Each arm carries one motor of a quadcopter and cools that motor's speed controller. This hand of arm is used twice per craft, so ten are needed a year.

Datum: centre of the craft, x toward the motor, seen from the underside.

- The root is clamped between two plates, 4 mm apart, as far as x 42. M3 screws pass at (9.2, 0.4), (21.4, 2.5) and (30.1, -1.5).
- Neighbouring arms fill the space beyond two lines from the datum, at -38.3 and +51.7 degrees.
- Motor on the top face at x 127.4: foot 25 mm across, M3 threads on a cross of 16 x 19 mm at 45 degrees to x. M3 screws from below may enter it by 3 mm at most. Its shaft end needs a free centre.
- Speed controller on top: 38 x 17 mm, centred at x 80. It needs a flat face that draws off heat.
- Load: 10 N up at the motor, which weighs 39 g with its propeller.
- Low mass, with under 1 mm of deflection at full thrust.

Stiffness at low mass decides this arm. It is 7075-T6 plate, 4 mm thick to fill the clamp and 19 mm wide to carry the controller.

The top must stay flat for heat transfer, so all lightening is cut from below. A pocket from x 48 to 111 leaves a 1.2 mm skin between two side rails. At x 53.5 the moment is 10 x 73.9 = 739 N mm and the stress 31 MPa. The motor rises about 0.5 mm.

A recess 25 mm across leaves a 2 mm seat, so an M3 x 5 screw enters the motor by 3 mm. Four short slots accept both hole spacings, and an 8 mm hole clears the shaft.

The root is mitred along the two boundary lines, 0.1 mm inside each. Lying underside up, the part is pocketed, drilled and routed in one set-up.

The model, in FreeCAD:

```python
"""Arm. Along +x from the middle of the craft, with its underside up. The mitred roots nearly meet, and three screws hold each."""

import math
import FreeCAD as App
import Part
from FreeCAD import Vector

MOTOR_X, MOTOR_Y = 100, 79
ARM_ANGLE = math.degrees(math.atan2(MOTOR_Y, MOTOR_X))
ARM_REACH = math.hypot(MOTOR_X, MOTOR_Y)
ARM_T = 4
ARM_W, ARM_FLARE, ARM_PAD_W, ARM_TIP, ARM_TIP_W = 19, 102, 30, 147, 13
ARM_POCKET, ARM_SKIN = [(48, 11.5), (111, 15)], 1.2  # place and width of its ends; with the motor's recess it lightens the arm from below
MOTOR_RECESS_D, MOTOR_SEAT_T = 25, 2  # an M3 x 5 goes 3 mm into the motor
ARM_ROOT_GAP = 0.2  # between neighbouring roots
M3_CLEAR = 3.3
OUTER_BOLT = (24.5, 17.5)
INNER_BOLT = (7, 6)
STACK_PITCH = 30.5
SHAFT_RELIEF_D, MOTOR_HOLES = 8, (16, 19)  # standard 16 x 19 motor cross


def turned(x, y, angle):
    a = math.radians(angle)
    return x * math.cos(a) - y * math.sin(a), x * math.sin(a) + y * math.cos(a)


def both_sides(points):
    return [(side * x, y) for x, y in points for side in (1, -1)]


def four_ways(points):
    return [(x, end * y) for x, y in both_sides(points) for end in (1, -1)]


def rounded(corners):
    """A face through corners (x, y, radius)."""
    points = [Vector(x, y, 0) for x, y, _ in corners]
    arcs = []
    for i, (_, _, radius) in enumerate(corners):
        corner = points[i]
        before = (points[i - 1] - corner).normalize()
        after = (points[(i + 1) % len(points)] - corner).normalize()
        a = before.getAngle(after) / 2
        trim = radius / math.tan(a)
        middle = corner + (before + after).normalize() * (radius / math.sin(a) - radius)
        arcs.append((corner + before * trim, middle, corner + after * trim))
    edges = []
    for arc, following in zip(arcs, arcs[1:] + arcs[:1]):
        edges.append(Part.Arc(*arc).toShape())
        edges.append(Part.LineSegment(arc[2], following[0]).toShape())
    return Part.Face(Part.Wire(edges))


STACK_HOLES = four_ways([(STACK_PITCH / 2, STACK_PITCH / 2)])

half, gap, slope = ARM_W / 2, ARM_ROOT_GAP / 2, math.tan(math.radians(ARM_ANGLE))
tip = turned(gap, gap, -ARM_ANGLE)
flank = [(ARM_FLARE, half, 60), (ARM_REACH, ARM_PAD_W / 2, 14), (ARM_TIP, ARM_TIP_W / 2, 6)]
arm = rounded([(*tip, 2), (tip[0] + (half + tip[1]) / slope, -half, 2), *[(x, -y, r) for x, y, r in flank], *flank[::-1], (tip[0] + (half - tip[1]) * slope, half, 2)]).extrude(Vector(0, 0, ARM_T))

arm = arm.cut(Part.makeCylinder(SHAFT_RELIEF_D / 2, ARM_T, Vector(ARM_REACH, 0, 0)))
inner, outer, r = MOTOR_HOLES[0] / 2, MOTOR_HOLES[1] / 2, M3_CLEAR / 2
slot = Part.Face(Part.Wire([
    Part.LineSegment(Vector(inner, -r, 0), Vector(outer, -r, 0)).toShape(),
    Part.Arc(Vector(outer, -r, 0), Vector(outer + r, 0, 0), Vector(outer, r, 0)).toShape(),
    Part.LineSegment(Vector(outer, r, 0), Vector(inner, r, 0)).toShape(),
    Part.Arc(Vector(inner, r, 0), Vector(inner - r, 0, 0), Vector(inner, -r, 0)).toShape(),
])).extrude(Vector(0, 0, ARM_T))
for angle in (45, 135, 225, 315):
    arm = arm.cut(slot.rotated(Vector(0, 0, 0), Vector(0, 0, 1), angle).translated(Vector(ARM_REACH, 0, 0)))

pocket = rounded([(x, side * width / 2, 5.5) for side in (-1, 1) for x, width in ARM_POCKET[::-side]])
arm = arm.cut(pocket.translated(Vector(0, 0, ARM_SKIN)).extrude(Vector(0, 0, ARM_T)))
arm = arm.cut(Part.makeCylinder(MOTOR_RECESS_D / 2, ARM_T, Vector(ARM_REACH, 0, MOTOR_SEAT_T)))
for x, y in [turned(x, y, -ARM_ANGLE) for x, y in (INNER_BOLT, OUTER_BOLT, STACK_HOLES[0])]:
    arm = arm.cut(Part.makeCylinder(M3_CLEAR / 2, ARM_T, Vector(x, y, 0)))

result = arm
Part.show(result)
```
